- End plate that joins a machine's hollow front panel to the side of its base and closes the panel's open end.
- Datum: nose of the panel (y = 0, toward the rear) and underside of the base (z = 0).
- Front panel outline: top at z 88 from y 34 back, 45° slope down to (0, 54), nose down to z 26, step back to y 10, then down to z 0. It ends at y 48.
- Panel screws, M4: (43, 83), (5, 49), (5, 31), (15, 4.5).
- Base side: starts at y 48, 88 high, with M4 threads at (62, 23) and (62, 68).
- Worst load: someone lifts the machine by its nose, 123 N upward on each plate at y 5.
- It must earth the panel to the base. Both are anodised aluminium; the panel also has an earth lead of its own.
- 600 a year; left and right should be one piece.

The plate follows the panel's outline, so the open end disappears, and runs on to y 72 to reach the base's two screws. With no bends or countersinks it can be turned over for the other side.

Lifting by the nose puts 123 N at 57 mm ahead of the base screws. Over their 45 mm spacing that is 123 × 57 / 45 = 156 N on each, plus half the 123 N upward: about 170 N. Laser-cut steel of 2 mm takes that with ease.

All six holes are 4.5 mm, which gives the panel a little play to line up with the base. The plate is tumbled to take off the sharp edges, then powder-coated. Toothed washers under the screw heads bite through the coat and make the earth connection, by way of the screws and their threads in panel and base. Anodising insulates, so those threads must be cut after it or masked.

The part in CadQuery (millimetres):

```python
"""Cheek, drawn lying flat: X is the brief's y, Y is the brief's z, and the thickness runs along Z."""

import cadquery as cq

SHEET = 2
BASE_H = 88
SLOPE = 34
NOSE_H = 28
RECESS = 10
FASCIA_PORTS = [(43, 83), (5, 49), (5, 31), (15, 4.5)]
CHEEK_L, CHEEK_SCREWS = 72, [(62, 23), (62, 68)]
CLEAR = {3: 3.4, 4: 4.5, 5: 5.5, 6: 6.6, 8: 9}

knee, chin = BASE_H - SLOPE, BASE_H - SLOPE - NOSE_H
cheek = (
    cq.Workplane("XY")
    .polyline([(CHEEK_L, BASE_H), (SLOPE, BASE_H), (0, knee), (0, chin), (RECESS, chin), (RECESS, 0), (CHEEK_L, 0)])
    .close()
    .pushPoints([*FASCIA_PORTS, *CHEEK_SCREWS])
    .circle(CLEAR[4] / 2)
    .extrude(SHEET)
)

result = cheek
```
